- First stage of a robot's wrist-bend drive: steps a servo motor down 1.5 to 1.
- Belt: HTD 8M, 12 mm wide, good for 1,300 N. Its middle runs 26 mm from the motor's face.
- Driven pulley: 33 teeth, 137.3 mm away, with a flange only on the side far from the motor.
- Motor shaft: 19 mm across and 40 long, 6 mm key; at its root a 25 mm shoulder stands 4.5 mm proud of the motor's face, and a spigot round that 3.5 mm.
- 9 N m rated, 22.5 peak, up to 4,000 rpm in both directions.
- At assembly the belt already hangs in the housing. The motor comes in with this part on its shaft, through a hole 111 mm wide and long enough to let it start 4 mm nearer the driven pulley. There it has to pick the belt up, and it is then levered out to tension it.
- 60 a year.

33 / 1.5 gives 22 teeth. On that pitch radius of 28 mm the peak torque pulls 22.5 / 0.028 = 800 N, well inside the belt's 1,300, and about ten teeth share it.

How the belt goes on decides the flanges. There is one, 62 mm across, on the motor's side. The front stays open, so the teeth slide into the hanging loop. The driven pulley's flange guards the other edge, and between them the belt can't wander off.

The toothed band is 14 mm wide for a 12 mm belt. Behind the flange a 36 mm hub runs back to 5 mm from the motor's face, clear of the spigot and, by 0.5 mm, of the shaft's shoulder. It holds an M5 set screw, a quarter turn from the key.

It is turned from C45, the teeth are milled, and the keyway is broached right through the 19.02 mm bore. Blackening finishes it.

The model, in build123d:

```python
"""A5 (wrist bend) motor pulley. z runs toward the motor, whose face is at z = 162; the belt's middle is at z = 136."""

import math
from collections import namedtuple
from build123d import *

Holes = namedtuple("Holes", "side level spots d depth kind through frame chamfer", defaults=("drill", False, None, 0))  # drill, tap, fine (a tap), ream, sink
Round = namedtuple("Round", "side level floor centre d cored island mouth", defaults=(0, 0, None))  # a seat that fits has a mouth, with a lead-in
Flat = namedtuple("Flat", "side level floor outline rim", defaults=(False,))  # rim: only its edge holds metal
Bevel = namedtuple("Bevel", "side level outline size")  # a chamfer round a face's outer edge
Turned = namedtuple("Turned", "start outside inside nose funnel", defaults=((), None, None))  # steps of (diameter, up to z); long leads at the two ends, as (height, length)
Key = namedtuple("Key", "width height length depth rise")  # depth in the shaft, rise in the hub
Motor = namedtuple("Motor", "square flange pilot spigot circle screw shaft reach key width body length cap stator bearing sockets")
SIDES = {"+X": (1, 0, 0), "-X": (-1, 0, 0), "+Y": (0, 1, 0), "-Y": (0, -1, 0), "+Z": (0, 0, 1), "-Z": (0, 0, -1)}
PITCH = {3: 0.5, 4: 0.7, 5: 0.8, 6: 1, 8: 1.25, 10: 1.5, 12: 1.75, 16: 2, 18: 2.5, 20: 2.5}
FINE = 1.5  # the pitch of a fine tapped hole
O = (0, 0)
POINT = math.tan(math.radians(31))  # a drill's point, for each millimetre of radius
DRAFT = 0.025  # 1.4 degrees
LEAD_IN = 0.8
BREAK = 0.4  # chamfer on turned edges
STRAY = 2


def polar(r, angle, centre=O):
    return centre[0] + r * math.cos(math.radians(angle)), centre[1] + r * math.sin(math.radians(angle))


def turned_by(points, angle, centre=O):
    return [(*polar(math.hypot(p[0], p[1]), angle + math.degrees(math.atan2(p[1], p[0])), centre), *p[2:]) for p in points]


def point(side, level, spot=O):
    xyz = list(spot[:2])
    xyz.insert("XYZ".index(side[1]), level)
    return Vector(*xyz)


def seat(side, level, spot=O):
    """A place on a face, with z pointing out of it."""
    return Location(Plane(point(side, level, spot), x_dir=(0, 1, 0) if side[1] == "X" else (1, 0, 0), z_dir=SIDES[side]))


WORLD = Location()
SHAFT_KEY = Key(6, 6, 16, 3.5, 2.8)
WRIST_MOTOR = Motor(130, 12, 110, 3.5, 145, 8, 19, 40, SHAFT_KEY._replace(length=28), 129, 142, 164, 127, 108, (25, 52, 15), [(0, -96), (26, -130)])
BELT_PITCH, BELT_W, BELT_LAND = 8, 12, 0.7  # belts and pulleys
GROOVE_R, GROOVE_DEPTH, GROOVE_FLANK, TIP_R = 2.7, 3.6, 9, 0.9  # the groove of ISO 13050 H8M
MOTOR_TEETH = 22
A5_BELT = 136
PULLEY_SCREW = 151.5


def over_teeth(teeth):
    """As turned, with a skim left for the cutter."""
    return round(teeth * BELT_PITCH / math.pi - 2 * BELT_LAND + 0.4, 1)


def pulley_outline(teeth):
    """Each groove is a round root between two rounded tips."""
    rim = teeth * BELT_PITCH / (2 * math.pi) - BELT_LAND
    root = rim - GROOVE_DEPTH + GROOVE_R
    foot, along = Vector(*polar(GROOVE_R + TIP_R, 90 + GROOVE_FLANK, (root, 0))), Vector(*polar(1, GROOVE_FLANK))
    tip = foot + along * (math.sqrt(foot.dot(along) ** 2 - foot.length ** 2 + (rim - TIP_R) ** 2) - foot.dot(along))
    return [c for k in range(teeth) for c in turned_by([(tip.X, -tip.Y, TIP_R), (root, 0, -GROOVE_R), (tip.X, tip.Y, TIP_R)], 360 * k / teeth)]


FACE = BELT_W / 2 + 1


def motor_pulley(belt):
    return Turned(belt - FACE, [(over_teeth(MOTOR_TEETH), belt + FACE), (62, belt + FACE + 3), (36, 157)], [(WRIST_MOTOR.shaft + 0.02, 157)])


def arcs(outline, inset=0):
    """Start, middle and end of each corner's arc; straight lines join them."""
    normals = [math.degrees(math.atan2(d - b, c - a) - math.acos((r - s) / math.hypot(c - a, d - b)))
               for (a, b, r), (c, d, s) in zip(outline, [*outline[1:], outline[0]])]
    out = []
    for k, (a, b, r) in enumerate(outline):
        first, last = normals[k - 1], normals[k]
        sweep = (last - first) % 360 if r > 0 else -((first - last) % 360)
        out.append([polar(r - inset, first + sweep * f, (a, b)) for f in (0, 0.5, 1)])
    return out


def wire(side, level, outline, inset=0):
    bows = [[point(side, level, p) for p in arc] for arc in arcs(outline, inset)]
    return Wire([e for bow, after in zip(bows, [*bows[1:], bows[0]]) for e in (Edge.make_three_point_arc(*bow), Edge.make_line(bow[2], after[0]))])


def slab(side, outline, start, end, inset=0):
    return Solid.extrude(Face(wire(side, start, outline, inset)), point(side, end - start))


def drafted(side, outline, start, end, edge=0, inset=0, slope=DRAFT):
    """An outline that narrows from start to end, where its edge is rounded."""
    solid = Solid.make_loft([wire(side, start, outline, inset), wire(side, end, outline, inset + slope * abs(end - start))], ruled=True)
    far = [e for e in solid.edges() if abs(e.center().dot(point(side, 1)) - end) < 1e-3]
    return solid.fillet(edge, far) if edge else solid


def section(profile):
    """A face of (r, z) points in the XZ plane; a third number rounds that corner."""
    face = Face(Wire.make_polygon([(p[0], 0, p[1]) for p in profile]))
    for p in profile:
        if len(p) > 2:
            face = face.fillet_2d(p[2], [face.vertices().sort_by_distance((p[0], 0, p[1]))[0]])
    return face


def spun(profile, place=WORLD):
    return Solid.revolve(section(profile), 360, Axis.Z).moved(place)


def pitch_of(holes):
    return PITCH[holes.d] if holes.kind == "tap" else FINE if holes.kind == "fine" else 0


def drill_size(holes):
    return round(round((holes.d - pitch_of(holes)) * 20) / 20, 2)


def drill_depth(holes):
    """How deep the drill's full diameter goes."""
    return holes.depth + (1 if holes.through else 2 * pitch_of(holes))


def tools(feature):
    """The solids that a machined feature takes away."""
    if isinstance(feature, Flat):
        return [slab(feature.side, feature.outline, feature.floor, feature.level)]
    if isinstance(feature, Bevel):
        side, level, outline, size = feature
        foot = level - sum(SIDES[side]) * (size + STRAY)
        return [slab(side, outline, foot, level, -2 * STRAY) - drafted(side, outline, foot, level, inset=-STRAY, slope=1)]
    if isinstance(feature, Round):
        r, height = feature.d / 2, abs(feature.level - feature.floor)
        wall = [(r, height)]
        if feature.mouth is not None:
            mouth = abs(feature.mouth - feature.floor)
            wall = [(r, mouth - LEAD_IN), (r + LEAD_IN, mouth), *[(r + LEAD_IN, height)] * (height > mouth)]
        return [spun([(feature.island / 2, 0), (r, 0), *wall, (feature.island / 2, height)], seat(feature.side, feature.floor, feature.centre))]
    r, depth = feature.d / 2, drill_depth(feature)
    if feature.through or feature.kind == "sink":
        profile = [(r, -depth), (0, -depth)]
    else:
        core = drill_size(feature) / 2
        profile = [*[(r, -feature.depth), (core, -feature.depth)] * (core < r), (core, -depth), (0, -depth - core * POINT)]
    hole = spun([(0, 0.5), *([(r + 0.5 + feature.chamfer, 0.5), (r, -feature.chamfer)] if feature.chamfer else [(r, 0.5)]), *profile])
    return [hole.moved((feature.frame or WORLD) * seat(feature.side, feature.level, spot)) for spot in feature.spots]


def machine(features):
    for feature in features:
        add(tools(feature), mode=Mode.SUBTRACT, clean=False)


def broken(d, other, inward):
    """Height and length of the chamfer where a step ends beside another; a low step is all chamfer. inward is 1 on the outside, -1 in a bore."""
    rise = 1 if other is None else inward * (d - other) / 2
    return (0, 0) if rise <= 0 or not d or (inward < 0 and d < 12 and other) else (rise, max(rise, BREAK)) if rise < 0.85 else (BREAK, BREAK)


def steps(start, diameters, inward, leads):
    """(r, z) along one skin of a turned piece; leads are the long tapers at its two ends."""
    out, z = [], start
    for k, (d, end) in enumerate(diameters):
        r = d / 2
        for at, other, way in ((z, diameters[k - 1][0] if k else None, 1), (end, diameters[k + 1][0] if k + 1 < len(diameters) else None, -1)):
            size, length = (other is None and leads[way < 0]) or broken(d, other, inward)
            out += [(r - inward * size, at), (r, at + way * length)][::way]
        z = end
    return [p for k, p in enumerate(out) if not k or math.dist(p, out[k - 1]) > 1e-6]


def lathe_profile(shape):
    end = shape.outside[-1][1]
    return steps(shape.start, shape.outside, 1, (None, shape.nose)) + steps(shape.start, shape.inside or [(0, end)], -1, (shape.funnel, None))[::-1]


def turn(shape):
    """Revolves a turned piece into the part that is being built."""
    revolve(section(lathe_profile(shape)), Axis.Z)


def belt_grooves(teeth, middle):
    blank = Face(Wire.make_circle(over_teeth(teeth) / 2 + 1, Plane.XY.offset(middle - FACE)), [wire("+Z", middle - FACE, pulley_outline(teeth))])
    extrude(blank, 2 * FACE, dir=(0, 0, 1), mode=Mode.SUBTRACT)


def keyway(key, bore, start, end):
    """The groove in a hub, toward x."""
    with Locations((0, 0, start)):
        Box(bore / 2 + key.rise, key.width, end - start, align=(Align.MIN, Align.CENTER, Align.MIN), mode=Mode.SUBTRACT)


PULLEY_CUTS = [Holes("+Y", 18, [(0, PULLEY_SCREW)], 5, 9, "tap", True)]
shape = motor_pulley(A5_BELT)
teeth = MOTOR_TEETH
middle = A5_BELT
key = SHAFT_KEY
features = PULLEY_CUTS

with BuildPart() as piece:
    turn(shape)
    belt_grooves(teeth, middle)
    if key:
        keyway(key, round(shape.inside[0][0]), shape.start, shape.inside[0][1])
    machine(features)

result = piece.part
```
